Behind a robot's shoulder joint is a round well, 132 mm across, with a ring of M12 screw heads in it. It needs a lid that keeps dust out and looks tidy.

The rim round the well is flat and has six M4 threads, 9 mm deep, evenly spaced on a 146 mm circle. A neighbouring cover starts 81 mm from the centre. The screw heads end only 0.5 mm below the rim. A grease nipple stands in the exact centre, its tip 5.5 mm below the rim, and must be reached with a grease gun while the lid is on. The lid turns with the arm and carries no load beyond a hand leaning on it. 200 a year.

With screw heads 0.5 mm below the rim there is no room for a lip or a dished lid, so this is a flat disc. I make it 160 mm across, 1 mm short of the neighbouring cover and 14 mm beyond the well's edge.

Sheet 5052-H32, 3 mm thick, is stiff enough over the well for a leaning hand; if it does touch the heads, nothing is harmed. It is laser-cut, tumbled to break the edges, and painted.

Six 4.5 mm holes on the 146 mm circle take M4 button screws. A 16 mm hole in the centre lets the grease gun's coupler down onto the nipple, so greasing doesn't mean undoing six screws. But dust can enter there too, right over the nipple, so as drawn the lid doesn't keep dust out. The hole must get a rubber blanking plug, for a 16 mm hole in 3 mm sheet, that is pulled out for greasing and reaches less than 5.5 mm below the sheet, to stay clear of the nipple. Dust on the nipple would be pumped in with the grease, so it must be wiped clean through the hole before each greasing.

The part in build123d (millimetres):

```python
"""Shoulder cap."""

import math
from collections import namedtuple
from build123d import *

ARM_L = 790
X, Y, Z = Vector(1, 0, 0), Vector(0, 1, 0), Vector(0, 0, 1)
WAYS = {"+X": X, "-X": -X, "+Y": Y, "-Y": -Y, "+Z": Z, "-Z": -Z}
PITCH = {3: 0.5, 4: 0.7, 5: 0.8, 6: 1, 8: 1.25, 10: 1.5, 12: 1.75, 16: 2, 15: 1, 9.73: 0.907}  # ISO 261, coarse; M15 x 1 of a lock nut; G1/8 to ISO 228
CLEARANCE = {3: 3.4, 4: 4.5, 5: 5.5, 6: 6.6, 8: 9, 10: 11, 12: 13.5, 16: 17.5}  # ISO 273, medium
HEAD = {3: 5.5, 4: 7, 5: 8.5, 6: 10, 8: 13, 10: 16, 12: 18, 16: 24}  # ISO 4762
Cut = namedtuple("Cut", "kind way level points d depth screw sink cored lead", defaults=(0, 0, 0, None))


def clear(way, level, points, m, depth, sink=0):
    """Clearance holes for screws of size m, with counterbores sink deep."""
    return Cut("hole", way, level, points, CLEARANCE[m], depth, m, sink)


def drilled(way, level, points, d, depth):
    return Cut("hole", way, level, points, d, depth)


def spot(axis, s, u=0, v=0):
    return Vector({"X": (s, u, v), "Y": (u, s, v), "Z": (u, v, s)}[axis[-1]])


def across(axis, s, u=0, v=0):
    """The sketch plane across an axis; its coordinates are the other two, in their order."""
    flat = {"X": Plane.YZ, "Y": Plane.XZ, "Z": Plane.XY}[axis[-1]]
    return Plane(spot(axis, s, u, v), flat.x_dir, flat.z_dir)


def facing(way, s, u=0, v=0, x=None):
    """The place of a piece whose own z looks along way."""
    return Plane(spot(way, s, u, v), x or across(way, 0).x_dir, WAYS[way]).location


def ring(d, count, start=0, centre=(0, 0)):
    turns = [math.radians(start + 360 * k / count) for k in range(count)]
    return [(centre[0] + d / 2 * math.cos(t), centre[1] + d / 2 * math.sin(t)) for t in turns]


def outline(points, blended=False):
    """A closed wire through (u, v) or (u, v, corner radius); blended corners are the cubic curves that lofts take."""
    corners, ends = [Vector(p[0], p[1]) for p in points], []
    for k, p in enumerate(corners):
        a, b = (corners[k - 1] - p).normalized(), (corners[(k + 1) % len(corners)] - p).normalized()
        r, half = points[k][2] if len(points[k]) > 2 else 0, math.acos(max(-1, min(1, a.dot(b)))) / 2
        ends.append((p + a * (r / math.tan(half)), p + (a + b).normalized() * (r / math.sin(half) - r), p + b * (r / math.tan(half))) if r else (p,))
    edges = []
    for corner, here, after in zip(corners, ends, ends[1:] + ends[:1]):
        if len(here) > 1 and blended:
            edges.append(Edge.make_bezier(here[0], here[0] + (corner - here[0]) * 0.55, here[2] + (corner - here[2]) * 0.55, here[2]))
        elif len(here) > 1:
            edges.append(Edge.make_three_point_arc(*here))
        edges.append(Edge.make_line(here[-1], after[0]))
    return Wire(edges)


def oblong(u0, u1, v0, v1, r=0):
    return [(u0, v0, r), (u1, v0, r), (u1, v1, r), (u0, v1, r)]


def extruded(points, axis, start, end, mode=Mode.ADD):
    extrude(across(axis, start) * Face(outline(points)), amount=abs(end - start), dir=spot(axis, end - start).normalized(), mode=mode)


def rod(d, axis, start, end, centre=(0, 0), mode=Mode.ADD):
    add(Solid.make_cylinder(d / 2, abs(end - start), Plane(facing("+" + axis, min(start, end), *centre))), mode=mode)


def cut_away(c):
    if isinstance(c.d, tuple):
        w, h, r = c.d
        return [Solid.extrude(across(c.way, c.level, *p) * Face(outline(oblong(-w / 2, w / 2, -h / 2, h / 2, r))), WAYS[c.way] * -c.depth) for p in c.points]
    r, wall = c.d / 2, [(c.d / 2, 0), (c.d / 2, -c.depth)]
    if c.kind == "tap":  # the tap drill goes three pitches deeper
        wall += [(r - PITCH[c.d] / 2, -c.depth), (r - PITCH[c.d] / 2, -c.depth - 3 * PITCH[c.d])]
    if c.kind == "pointed":
        wall += [(0.1, -c.depth - 0.6 * r)]
    if c.lead:
        wall[:1] = [(r + c.lead[0], 0), (r, -c.lead[1])]
    if c.sink:
        wall[:1] = [((HEAD[c.screw] + 1) / 2, 0), ((HEAD[c.screw] + 1) / 2, -c.sink), (r, -c.sink)]
    inner = c.cored / 2 if c.kind == "channel" else 0
    room = Solid.revolve(Plane.XZ * Face(outline([(inner, 0), *wall, (inner, wall[-1][1])])), 360, Axis.Z)
    return [facing(c.way, c.level, *p) * room for p in c.points]


def machine(*cuts):
    """Cuts faces, then seats and channels, then holes into the part being built."""
    for kinds in (["recess"], ["seat", "channel"], ["hole", "pointed", "ream", "tap", "tap through"]):
        rooms = [room for c in cuts if c.kind in kinds for room in cut_away(c)]
        if rooms:
            add(rooms, mode=Mode.SUBTRACT)


Reducer = namedtuple("Reducer", "d flange circle screw count spigot spigot_l face carrier out_circle out_screw out_count bore")
J2_REDUCER = Reducer(189, 26, 173, 8, 12, 156, 18, 57, 134, 104, 12, 9, 41)
J3_REDUCER = Reducer(159, 24, 145, 6, 12, 130, 20, 45, 110, 82, 10, 9, 29)
SHOULDER_R = 132
SHOULDER_RIM = -128
J2_SEAT = -108
LOOP2_IN = 97
LOOP2_OUT = 121
LOOP2_TO = -184
J3_AT = (0, ARM_L)
ELBOW_R = 110
ELBOW_RIM = -100
J3_SEAT = -85
LOOP3_IN = 80
LOOP3_OUT = 103
LOOP3_TO = -160
SEAM = 2  # gap between a drum and its hub
Hub = namedtuple("Hub", "at r rim back floor well cap reducer seat loop hatch tie")
HUBS = [Hub((0, 0), SHOULDER_R, SHOULDER_RIM - SEAM, -200, -185, 132, 160, J2_REDUCER, J2_SEAT - J2_REDUCER.face, (LOOP2_IN, LOOP2_OUT, LOOP2_TO), 190, 192),
        Hub(J3_AT, ELBOW_R, ELBOW_RIM - SEAM, -176, -150, 108, 136, J3_REDUCER, J3_SEAT - J3_REDUCER.face, (LOOP3_IN, LOOP3_OUT, LOOP3_TO), 70, 158)]
Flat = namedtuple("Flat", "shape t cuts", defaults=((),))  # cut from sheet: its underside lies on z = 0
SHEET = 3
SHOULDER_CAP, ELBOW_CAP = (Flat(h.cap, SHEET, [clear("+Z", SHEET, ring(h.cap - 14, 6), 4, SHEET), drilled("+Z", SHEET, [(0, 0)], 16, SHEET)]) for h in HUBS)
f = SHOULDER_CAP

with BuildPart() as plate:
    if isinstance(f.shape, list):
        extruded(f.shape, "Z", 0, f.t)
    else:
        rod(f.shape, "Z", 0, f.t)
    if f.cuts:
        machine(*f.cuts)

result = plate.part
```
